- 6,000 a year of the end fitting that joins a 10 mm damper rod to the fork of a prosthetic knee.
- The pin's axis is the datum. Pin: 10 mm, fixed in this part and turning in lined bushes in the fork. At mid-length it has a flat 4.2 mm from its axis and 3.2 mm wide, by which it must be kept from turning or sliding.
- Fork: 18 mm between its cheeks; its floor is 9 mm from the pin's axis.
- Rod: M8 × 1 from below, its shoulder 17 mm under the axis and its tip 7.4 mm under it. Inside its chamfer the shoulder is 9.2 mm across.
- The rod pushes with up to 10 kN, in every position of the knee.
- Sweat and splashes reach it.

The pin doesn't turn in this part, so it needs strength and rust resistance but no hard bore. 17-4 PH stainless steel was chosen for that, cast to shape by the lost-wax process and aged at 550 °C to a yield of over 900 MPa; only the bore and threads are cut afterwards. 316 resists sweat better, but is too soft under the rod's shoulder, as the sum below shows. So the eye is passivated once it is cut.

The eye is 17.5 mm wide, leaving 0.25 mm to each cheek, and its 8.5 mm radius clears the fork's floor by 0.5 mm. Round the pin there is 3.5 mm of metal. The pin bears on what the thread's 8 mm hole and the chamfers at both mouths leave of the bore: 10 kN / (167 − 50) mm² = 85 MPa.

From the eye the body tapers into a shank, 13 mm square with well-rounded corners, whose end takes the rod's shoulder. Round the thread the shank keeps 93 mm², so 10 kN gives about 107 MPa in its section. But the shoulder meets only the ring between the 8 mm hole and its own 9.2 mm edge: 16 mm², or about 620 MPa. Cast 316 yields at about 205 MPa, so in 316 the seat would be crushed and the joint could work loose. In the aged 17-4 PH the seat stays under 70% of the yield. But unlike 316 this steel is magnetic, and at full bend the eye stands about 4 mm from the probe that reads the knee's angle from a magnet. So that reading must be checked over the whole bend with an eye of this steel.

The rod's thread runs right through into the pin's bore, which avoids a blind tapped hole. An M3 hole from the rear takes a set screw that stands in the pin's flat and holds it both ways.

CAD program (build123d, mm):

```python
"""Rod eye, cast in 17-4 PH stainless steel and aged at 550 °C for the seat under the rod's shoulder."""

import math
from build123d import *

PIN_D = 10
ROD_THREAD = 8
EYE_R, EYE_W, EYE_SHANK, EYE_SHANK_D = 8.5, 17.5, 17, 13


def turned(profile):
    """A solid of revolution about z from its radii and heights."""
    with BuildPart() as part:
        with BuildSketch(Plane.XZ):
            Polygon(*profile, align=None)
        revolve(axis=Axis.Z)
    return part.part


def drilling(at, along, *steps, point=118, lead=0):
    """The room that drills and taps clear from a point: (diameter, depth) for each, the last with its point. lead: chamfer at the mouth."""
    profile, depth = [(0, -1), (steps[0][0] / 2 + lead, -1), (steps[0][0] / 2 + lead, 0)], lead
    for d, end in steps:
        profile += [(d / 2, depth), (d / 2, end)]
        depth = end
    profile.append((0, depth + steps[-1][0] / 2 / math.tan(math.radians(point / 2))))
    return Plane(at, z_dir=along) * turned(list(dict.fromkeys(profile)))


SIDES = 1, -1


def eye_blank():
    with BuildPart() as eye:
        Cylinder(EYE_R, EYE_W, rotation=(90, 0, 0))
        with BuildSketch(Plane.XY.offset(-2)):
            RectangleRounded(2 * EYE_R - 1, EYE_W - 0.6, 3)
        with BuildSketch(Plane.XY.offset(-EYE_SHANK)):
            RectangleRounded(EYE_SHANK_D, EYE_SHANK_D, 5.5)
        loft()
    return eye.part


with BuildPart() as eye:
    add(eye_blank())
    for side in SIDES:
        add(drilling((0, side * EYE_W / 2, 0), (0, -side, 0), (PIN_D, EYE_W / 2 + 1), point=180, lead=0.4), mode=Mode.SUBTRACT)
    add(drilling((0, 0, -EYE_SHANK), (0, 0, 1), (ROD_THREAD, EYE_SHANK - 2), point=180), mode=Mode.SUBTRACT)
    add(drilling((-EYE_R, 0, 0), (1, 0, 0), (3, EYE_R - 2), point=180), mode=Mode.SUBTRACT)

result = eye.part
```
